- Top member of a boom's nose frame. A hydraulic cylinder pulls on its middle to raise the nose and a load of up to 550 kg.
- Datum: the middle of its length.
- Rear face: two lugs, 10 mm thick, 16 mm each side of the middle, pass on the pull.
- Front face: round ties of 38 mm at 205 mm on each side hold against it.
- Underside: props at 215 mm on each side, each with a footprint 59 mm long and 40 mm wide.
- Pull with the nose lowest: 34 kN rearward and 15 kN down.
- Under a cover, but damp.
- One for each machine, 150 a year.

This is a short beam loaded at its middle in two directions. Rearward, 17 kN at 189 mm makes 3.2 kN m; downward, 7.5 kN at 199 mm makes 1.5 kN m.

A solid S355 bar of 80 × 50, laid with the 80 along the pull, sees 60 and 45 MPa, so roughly 100 in its worst corner. A tube of the same outside with a 5 mm wall would see about twice that, and the lugs would pull on the middle of a thin wall.

The bar is sawn square to 500 mm, which covers the props' footprints and leaves room for their welds. It weighs about 16 kg. All neighbours are welded to flat faces, so it needs no machining.

The part in build123d (millimetres):

```python
"""Nose ridge.

The origin is the middle of one end face, so the brief's datum lies at x = 250. X runs along the bar, Y rearward, Z up.
"""

import math
from collections import namedtuple
from build123d import *

APEX_BAR = (80, 50, None)
NOSE_APEX_Z = 300
NOSE_APEX_X = 250
NOSE_APEX_REAR = -40
X, Y, Z = Vector(1, 0, 0), Vector(0, 1, 0), Vector(0, 0, 1)


def at(point, z=Z, x=None):
    """A place with its own z, and x as near to the given way as that allows."""
    z = Vector(z).normalized()
    x = Vector(x or (Y if abs(z.X) > 0.9 else X))
    return Location(Plane(point, x - z * x.dot(z), z))


def spot(place, *point):
    return (place * Pos(*point)).position


def way(place, direction):
    return spot(place, *direction) - place.position


Member = namedtuple("Member", "section long start end place")


def member(section, a, b, up=Z, start=None, end=None):
    """A sawn length from a to b. start and end are the normals of its cuts, if these aren't square."""
    along = (Vector(b) - Vector(a)).normalized()
    place = at(a, Vector(up) - along * along.dot(Vector(up)), along)
    cuts = [way(place.inverse(), Vector(n or along).normalized()) for n in (start, end)]
    return Member(section, (Vector(b) - Vector(a)).length, *(n * math.copysign(1, n.X) for n in cuts), place)


def section(stock, plane=Plane.YZ):
    w, h, wall = stock
    with BuildSketch(plane) as sketch:
        if h is None:
            Circle(w / 2)
            if wall:
                Circle(w / 2 - wall, mode=Mode.SUBTRACT)
        elif wall:
            RectangleRounded(w, h, 1.5 * wall)
            RectangleRounded(w - 2 * wall, h - 2 * wall, 0.5 * wall, mode=Mode.SUBTRACT)
        else:
            Rectangle(w, h)
    return sketch.sketch


def sawn(m):
    """A length of stock along X with both its cuts."""
    spare = 3 * m.section[0]
    extrude(section(m.section, Plane.YZ.offset(-spare)), m.long + 2 * spare, dir=X)
    split(bisect_by=Plane((0, 0, 0), z_dir=m.start), keep=Keep.TOP)
    split(bisect_by=Plane((m.long, 0, 0), z_dir=m.end), keep=Keep.BOTTOM)


NOSE_APEX = member(APEX_BAR, *[(s * NOSE_APEX_X, NOSE_APEX_REAR - APEX_BAR[0] / 2, NOSE_APEX_Z) for s in (-1, 1)])

with BuildPart() as ridge:
    sawn(NOSE_APEX)

result = ridge.part
```
